The shaft that carries this hand turns once an hour and is driven through a friction coupling, so keep the hand's unbalance below 1 N mm.

Datum: the shaft's shoulder, z = 0, positive toward the viewer. Above it the shaft is 4 mm in diameter with two flats 2.8 mm apart, and an M4 cap nut 7 mm across clamps the hand. The hour hand turns behind, its face at z = -3.5 out to radius 113; leave 2 mm between them. The glass is at z = 14.5.

The clock is 500 mm across, with a minute track between radii 205 and 215, and is read from across a room. The hand should be dark, in a traditional style, and clearly longer than the hour hand. It is used indoors. Yearly need: 20,000.

Unbalance settles the material and the length. In aluminium 3003-H14, 0.5 mm thick, the hand weighs about 2.0 g with its centre of mass 45 mm out: 2.0 × 0.00981 × 45 = 0.9 N mm. Steel would give about 2.5.

The reach is 174 mm. Carrying the needle on to the track would take the unbalance just past 1 N mm, so the tip stops 31 mm short, at some cost in reading. A 42 mm tail takes off about 0.1 N mm.

The hand is pierced and blanked from strip, creased and sprayed black. The crease, with 8-degree flanks, stiffens the long blade. The spade's edges drop 1 mm behind the ridge, which leaves 2.5 mm to the hour hand. The boss, 18 mm across, stays flat under the nut.

The hole copies the two flats with 0.1 mm of play. Paint takes up half, leaving about 1 degree each way until the nut clamps it.

CAD program (FreeCAD, mm):

```python
"""Minute hand."""

from math import cos, radians, sin, sqrt, tan

import FreeCAD as App
import Part
from FreeCAD import Vector

HAND_T, HAND_BOSS_R, HAND_CORNER, NECK_W, NEEDLE_W = 0.5, 9, 0.4, 2.4, 1.8
FLAT_R = 10
STEM = [(0, 5), (55, 7), (107.5, 3.5)]  # (x, width) pairs
SPADE_X, SPADE_R, SPADE_ARC, NECK_X, REACH = 113.5, 7, 111, 143, 174
TAIL_L, TAIL_W, TAIL_ROOT = 42, 12, 7
FLANK_SLOPE, FLANK_W = 8, 30  # beyond its flat boss each hand is creased along the middle
HAND_PLAY = 0.1  # in the minute hand's hole; the paint takes up half
MINUTE_SEAT = 4
MINUTE_FLATS = 2.8


def prism(wire):
    """An outline in the XY plane, extruded FLANK_W each way."""
    solid = Part.Face(wire).extrude(Vector(0, 0, 2 * FLANK_W))
    return solid.translated(Vector(0, 0, -FLANK_W))


def polygon(points):
    corners = [Vector(x, y, 0) for x, y in points]
    return Part.makePolygon(corners + corners[:1])


def cheek(angle):
    """The point of the spade's round cheek at an angle from its root."""
    a = radians(180 - angle)
    return Vector(SPADE_X + SPADE_R * cos(a), SPADE_R * sin(a), 0)


def shoulder(side):
    """The hollow arc that runs on smoothly from the cheek to the neck, on the side of +y (1) or -y (-1)."""
    start = cheek(side * SPADE_ARC)
    end = Vector(NECK_X, side * NECK_W / 2, 0)
    outward = (start - Vector(SPADE_X, 0, 0)).normalize()
    chord = end - start
    radius = chord.Length ** 2 / (2 * chord.dot(outward))
    centre = start + outward * radius
    middle = centre + ((start + end) * 0.5 - centre).normalize() * radius
    return Part.Arc(start, middle, end).toShape()


def spade():
    """A hand's outline along x: stem, spade and needle."""
    stem = prism(polygon([(x, -width / 2) for x, width in STEM] + [(x, width / 2) for x, width in reversed(STEM)]))
    tip_x = REACH - NEEDLE_W / 2
    neck_low, neck_high = Vector(NECK_X, -NECK_W / 2, 0), Vector(NECK_X, NECK_W / 2, 0)
    tip_low, tip_high = Vector(tip_x, -NEEDLE_W / 2, 0), Vector(tip_x, NEEDLE_W / 2, 0)
    leaf_and_needle = prism(Part.Wire([
        Part.Arc(cheek(SPADE_ARC), cheek(0), cheek(-SPADE_ARC)).toShape(),
        shoulder(-1),
        Part.LineSegment(neck_low, tip_low).toShape(),
        Part.Arc(tip_low, Vector(REACH, 0, 0), tip_high).toShape(),
        Part.LineSegment(tip_high, neck_high).toShape(),
        shoulder(1),
    ]))
    return stem.fuse(leaf_and_needle)


def is_corner(edge):
    """Whether an upright edge is at the tail, the boss or the root of the spade, where the outline turns sharply."""
    x = edge.CenterOfMass.x
    return x < HAND_BOSS_R or SPADE_X - SPADE_R < x < STEM[-1][0]


def two_flats(diameter, across):
    r, y = diameter / 2, across / 2
    x = sqrt(r ** 2 - y ** 2)
    return prism(Part.Wire([
        Part.Arc(Vector(x, -y, 0), Vector(r, 0, 0), Vector(x, y, 0)).toShape(),
        Part.LineSegment(Vector(x, y, 0), Vector(-x, y, 0)).toShape(),
        Part.Arc(Vector(-x, y, 0), Vector(-r, 0, 0), Vector(-x, -y, 0)).toShape(),
        Part.LineSegment(Vector(-x, -y, 0), Vector(x, -y, 0)).toShape(),
    ]))


def roof(z=0):
    """What lies behind a hand's face at z: a ridge along x, and a flat boss that runs out into its flanks."""
    fall = FLANK_W * tan(radians(FLANK_SLOPE))
    boss = Part.makeCone(FLAT_R + FLANK_W, FLAT_R, fall, Vector(0, 0, z - fall))
    x = -REACH - FLANK_W
    gable = Part.makePolygon([
        Vector(x, -FLANK_W, z - fall),
        Vector(x, FLANK_W, z - fall),
        Vector(x, 0, z),
        Vector(x, -FLANK_W, z - fall),
    ])
    ridge = Part.Face(gable).extrude(Vector(2 * (REACH + FLANK_W), 0, 0))
    return ridge.fuse(boss).removeSplitter()


def minute_outline():
    tail = prism(polygon([(0, TAIL_ROOT / 2), (-TAIL_L, TAIL_W / 2), (-TAIL_L, -TAIL_W / 2), (0, -TAIL_ROOT / 2)]))
    boss = Part.makeCylinder(HAND_BOSS_R, 2 * FLANK_W, Vector(0, 0, -FLANK_W))
    outline = boss.fuse(tail).fuse(spade()).removeSplitter()
    upright = [edge for edge in outline.Edges if edge.BoundBox.ZLength > FLANK_W]
    outline = outline.makeFillet(HAND_CORNER, [edge for edge in upright if is_corner(edge)])
    return outline.cut(two_flats(MINUTE_SEAT + HAND_PLAY, MINUTE_FLATS + HAND_PLAY))


result = minute_outline().common(roof(HAND_T)).cut(roof())
Part.show(result)
```
